- Inner bearing of a small wheel axle: lets a hexagon shaft turn in a plastic housing.
- Shaft: steel, 3 mm across flats. The bush turns with it and must stay put on it.
- Datum: face of a retaining clip on the shaft; inboard is positive.
- Housing wall, ABS: from 1.25 to 3.45 mm, with a 5.7 mm bore.
- When the wheel is pushed inward, the clip drives this part against the wall with up to 9 N. The shaft needs 0.25 mm of free float before that.
- Radial load 2.2 N, at 80 rpm.
- Greased once, then indoor use with some dust.
- 20,000 a year.

A hexagon cannot run in a round bore, so the bush gives it a round journal. It is moulded in acetal, which runs well on ABS with little grease.

The journal is 5.5 mm across, 0.2 mm under the bore. At 2.2 / (5.5 × 2.2) = 0.2 MPa it is barely loaded, so the size follows from the wall that must remain round the hexagon: about 1 mm at the corners.

A flange, 7.5 mm across and 1 mm thick, fills the space between clip and wall except for the 0.25 mm of float. It spreads the 9 N over a ring instead of letting the clip's edge cut into the housing.

The bush is 3.65 mm long, so about 1.8 mm of journal still bears in the wall when the shaft has floated outward. The hole is 2.94 mm across flats for a press fit, with a chamfer at the flange end, where the shaft enters. The journal's tip is chamfered too.

CAD program (build123d, mm):

```python
"""Axle bush."""

import math
from build123d import *

CASE_END = 2.2
AXLE_AF = 3
BUSH_D = 5.5
BUSH_FLANGE = 7.5
END_FLOAT = 0.25


def tan(degrees):
    return math.tan(math.radians(degrees))


def post(x, y, d, z0, z1, draft=0.0):
    """A round post of diameter d at z0 that narrows toward z1 by the draft; a negative draft widens it."""
    plane = Plane((x, y, z0), (1, 0, 0), (0, 0, z1 - z0))
    length = abs(z1 - z0)
    return Solid.make_cone(d / 2, d / 2 - length * tan(draft), length, plane) if draft else Solid.make_cylinder(d / 2, length, plane)


def turned(profile):
    """A solid of revolution about z from (radius, z) corners."""
    with BuildPart() as solid:
        with BuildSketch(Plane.XZ):
            Polygon(*profile, align=None)
        revolve(axis=Axis.Z)
    return solid.part.solid()


def hexagon(flats, z0, z1, draft=0.0):
    with BuildPart() as solid:
        with BuildSketch(Plane.XY.offset(z0)):
            RegularPolygon(flats / 2, 6, major_radius=False)
        extrude(amount=z1 - z0, taper=draft)
    return solid.part.solid()


def lead_in(z):
    """The chamfer at the mouth of a hexagon hole."""
    return post(0, 0, AXLE_AF + 1, z, z + 0.8, 45)


end = 1 + END_FLOAT + CASE_END + 0.2
with BuildPart() as bush:
    add(turned([(0, 0), (BUSH_FLANGE / 2, 0), (BUSH_FLANGE / 2, 1), (BUSH_D / 2, 1), (BUSH_D / 2, end - 0.3), (BUSH_D / 2 - 0.3, end), (0, end)]))
    add(hexagon(AXLE_AF - 0.06, -1, end + 1), mode=Mode.SUBTRACT)
    add(lead_in(0), mode=Mode.SUBTRACT)

result = bush.part
```
